A robot arm's shoulder is a bent tube with one side open for fitting its motor. You're closing that side.

Datum: the joint's axis is z, the tube's axis is x, and both pass through the origin. The tube is Ø45 along x and turns down to −z; the outside of the bend has a 31 mm radius about (x 8.5, z −8.5). The cover continues this surface above the body's rim at z = 2. The tube ends at a plate whose inner face is at x = 54 on the axis and leans 0.6° away from the cover. Two gussets, 1.6 mm thick, stand against it at y = ±16.6; above the rim they slope up from x = 44.4 to z = 9.6 at x = 52, and run level from there to the plate.

On the rim are three bosses, at (27.2, ±18) and (−14.5, 0), each with a spigot Ø3.4 × 0.8 and a 1.6 mm pilot hole. The motor reaches z = 14.2 over a width of 24.7, and z = 18.7 over a width of 12. A small circuit board stands across the tube at x = 40.5, from y = −1.5 to 15.5, with its top edge at z = 6; it's loose upwards and must be kept down.

It sees only handling knocks, in dry rooms. We need 3,000 a year.

Above the rim the tube only narrows, so this half shell leaves a plain two-plate mould that parts at the rim. I mould it in ABS with a 2.2 mm wall. That puts the inside at radius 20.3, while the motor's outermost corner lies at √(6² + 18.7²) = 19.6 mm. The gussets' corners come closest, at √(17.4² + 9.6²) = 19.9 mm, and clear it by 0.4 mm.

Three 2 mm tapping screws hold it. Their heads sit at the bottom of 4.2 mm wells on 2.2 mm floors, so short screws reach the bosses from outside. A recess under each floor fits over the boss's spigot with 0.2 mm of play and locates the cover before the screws go in.

Two ribs hang from the inside and end 0.1 mm above the circuit board, one over each end of its top edge. They keep it in place without a screw. The end stops 0.2 mm short of the plate at the rim, so the cover closes on its rim and not on its end. Both faces lean by the 0.6° draft, which opens the gap to 0.7 mm at the crown.

The model, in build123d:

```python
"""Shoulder cover."""

import functools
import math
from types import SimpleNamespace as Sizes
from build123d import *

SHOULDER_Z = 131.6
NECK_Z = 71  # height of the seam at the tube's end in the standing arm; SHOULDER_Z is that of the joint's axis
WALL, DRAFT = 2.2, 0.6
SLOPE = math.tan(math.radians(DRAFT))
BEND, CROTCH = 8.5, 5  # radius of a bend's centre line, and of the blend in its inner corner
SEAM, COVER_GAP = 0.5, 0.2  # between links, and at the end of a cover
RIB = 1.3
WELL_D = 6.4
WELL_FLOOR = 2.2
SPIGOT, SPIGOT_PLAY = (3.4, 0.8), 0.2  # on a boss, to locate the cover: diameter and height
HEAD_HOLE = 4.2
SCREW_HOLE = 2.3
FINE = Sizes(head=3.6, hole=1.9, pilot=1.3, boss=3.6, floor=1.2, depth=7)  # for another cover's 1.7 mm screws, whose bosses have no spigots
SHOULDER = Sizes(hubs=[Sizes(x=0, r=22.5, depth=32.5, mouth=22.2)], end=SHOULDER_Z - NECK_Z, ring=6.6, rim=2)
SHOULDER_RIBS = (40.5,)
UPPER_RIBS = (34, 56)
FORE_RIBS = (28, 58)
SERVO_BOSS = (27.2, 18)  # cover screws beside a large servo: from its axis, and across
SHOULDER_SCREWS = [(SERVO_BOSS[0], -SERVO_BOSS[1]), SERVO_BOSS, (-14.5, 0)]
CARD = Sizes(size=17, t=1, z=-11, edge=1, post=(2.3, 3.8), stay=(5, 9), mouth=8)  # a link's board; its edge lies in two posts, under two stays of the cover
CARDS = {1: Pos(SHOULDER_RIBS[0], 7, CARD.z) * Rot(0, 0, 90), 2: Pos(UPPER_RIBS[0], 0, CARD.z) * Rot(0, 0, -90),
         3: Pos(FORE_RIBS[0], 0, CARD.z) * Rot(0, 0, -90), 4: Pos(0, -9.75, -14.5) * Rot(0, 0, 180)}  # by link, 1 being the shoulder: the middle of the board's lower edge
ADD, CUT = Mode.ADD, Mode.SUBTRACT
HERE = Location()
FOOT = (Align.CENTER, Align.CENTER, Align.MIN)


def pins(spots, d, root, tip, mode=ADD, on=HERE, draft=DRAFT):
    """Round bosses or holes, d across at the tip and drafted towards the root."""
    height = abs(tip - root)
    radii = (d / 2 + height * math.tan(math.radians(draft)), d / 2)[::1 if tip > root else -1]
    with Locations(*[on * Pos(x, y, min(root, tip)) for x, y in spots]):
        if draft:
            Cone(*radii, height, align=FOOT, mode=mode)
        else:
            Cylinder(d / 2, height, align=FOOT, mode=mode)


def holes(spots, d, start, end, on=HERE):
    pins(spots, d, start, end, CUT, on, draft=0)


def ribs(spots, size, root, tip, mode=ADD, on=HERE, corner=0, draft=DRAFT):
    """Ribs or pockets, `size` at the tip and drafted towards the root. A spot is (x, y) or (x, y, angle)."""
    height = abs(tip - root)
    grow = height * math.tan(math.radians(draft))
    with BuildSketch() as outline:
        if corner:
            RectangleRounded(size[0] + 2 * grow, size[1] + 2 * grow, corner + grow)
        else:
            Rectangle(size[0] + 2 * grow, size[1] + 2 * grow)
    rib = extrude(outline.sketch, height, taper=draft, mode=Mode.PRIVATE)
    add([on * Pos(s[0], s[1], root) * Rot(0, 0, sum(s[2:])) * Rot(0 if tip > root else 180, 0, 0) * rib for s in spots], mode=mode)


RING = [(1, 0), (1, 1), (0, 1), (-1, 1), (-1, 0), (-1, -1), (0, -1), (1, -1), (1, 0)]
ARC = (1, math.sqrt(0.5), 1)


def band(rings, quarters=range(4)):
    """Faces from ring to ring: ruled between two, or bent through a quarter circle, with the mitre as the second of three."""
    along = ARC if len(rings) == 3 else (1, 1)
    return [Face.make_bezier_surface([ring[2 * q:2 * q + 3] for ring in rings], [[a * b for b in ARC] for a in along]) for q in quarters]


def bend_rings(hub, way, wall=0, bend=BEND, widest=-BEND):
    """Mouth, end of the bend, mitre and start of the bend, for a tube that leaves the hub towards `way` in x."""
    r, bottom = hub.r - wall, SEAM / 2 - hub.depth
    drafted = lambda z: r - (hub.r - hub.mouth) * max(0, (z - widest) / (bottom - widest))
    rings = [[], [], [], []]
    for out, side in RING:
        z = out * r
        blend = bend + out * (r if out > 0 else bend - CROTCH)
        for ring, level in zip(rings, (bottom, z - blend, z)):
            ring.append((hub.x - way * out * drafted(level), side * drafted(level), level))
        rings[3].append((hub.x + way * (blend - z), side * r, z))
    return rings


def closed(faces):
    """The solid inside these faces, with flat lids on their open ends."""
    open_shell = Shell(faces)
    rims = [e for e in open_shell.edges() if sum(any(e.is_same(k) for k in f.edges()) for f in open_shell.faces()) == 1]
    return Solid(Shell([*faces, *(Face(w) for w in Wire.combine(rims))]))


def link_skin(link, wall=0):
    """The outside of a link, or with `wall` the inside of its covers."""
    ends = [bend_rings(hub, way, wall) for hub, way in zip(link.hubs, (1, -1))]
    r = link.hubs[0].r - wall
    far = [(link.end - SEAM / 2, side * r, out * r) for out, side in RING] if link.end else ends[1][3]
    return closed([f for rings in ends for f in band(rings[:2]) + band(rings[1:])] + band([ends[0][3], far]))


def ring_face(link, z=0):
    """The inner face of the plate in a link's round end; it leans by the draft."""
    return link.end - link.ring + z * SLOPE


def cover_zone(link, start=-50, end=200, lean=-1, corner=0):
    """What lies above the rim from start to end. The ends lean in (lean -1, a cover) or out (1, the body's opening)."""
    z0, z1 = link.rim, 40
    with BuildPart() as zone:
        with BuildSketch(Plane.XZ):
            Polygon((start - lean * z0 * SLOPE, z0), (end + lean * z0 * SLOPE, z0), (end + lean * z1 * SLOPE, z1), (start - lean * z1 * SLOPE, z1), align=None)
            if corner:
                fillet(vertices().group_by(Axis.Y)[0].sort_by(Axis.X)[-1], corner)
        extrude(amount=40, both=True)
    return zone.part


def spigot_seats(link, spots):
    pins(spots, SPIGOT[0] + SPIGOT_PLAY, link.rim - 1, link.rim + SPIGOT[1] + 0.1, CUT, draft=8)


def card_stays(body):
    """In a cover's room: two ribs that keep the link's board down."""
    ribs([(s * CARD.stay[1], 0) for s in (-1, 1)], (CARD.stay[0], RIB), CARD.size + 18, CARD.size + 0.1, CUT, CARDS[body])


def cover(link, room, screws, start=-50, end=200, screw=Sizes(head=HEAD_HOLE, hole=SCREW_HOLE, floor=WELL_FLOOR)):
    """A cover cut from the link's skin; its screws sit at the bottom of wells."""
    with BuildPart() as part:
        add(link_skin(link))
        add(cover_zone(link, start, end), mode=Mode.INTERSECT)
        add(room, mode=CUT)
        if screws:
            pins(screws, screw.head, 30, link.rim + screw.floor, CUT)
            holes(screws, screw.hole, link.rim - 1, link.rim + 3)
        if screws and screw is not FINE:
            spigot_seats(link, screws)
    return part.part


def cover_room(link, screws, well=WELL_D, card=None):
    with BuildPart() as room:
        add(link_skin(link, WALL))
        if card:
            card_stays(card)
        if screws:
            pins(screws, well, 30, link.rim - 1, CUT)
    return room.part


@functools.cache
def make_shoulder_cover():
    return cover(SHOULDER, cover_room(SHOULDER, SHOULDER_SCREWS, card=1), SHOULDER_SCREWS, end=ring_face(SHOULDER) - COVER_GAP)


result = make_shoulder_cover()
```
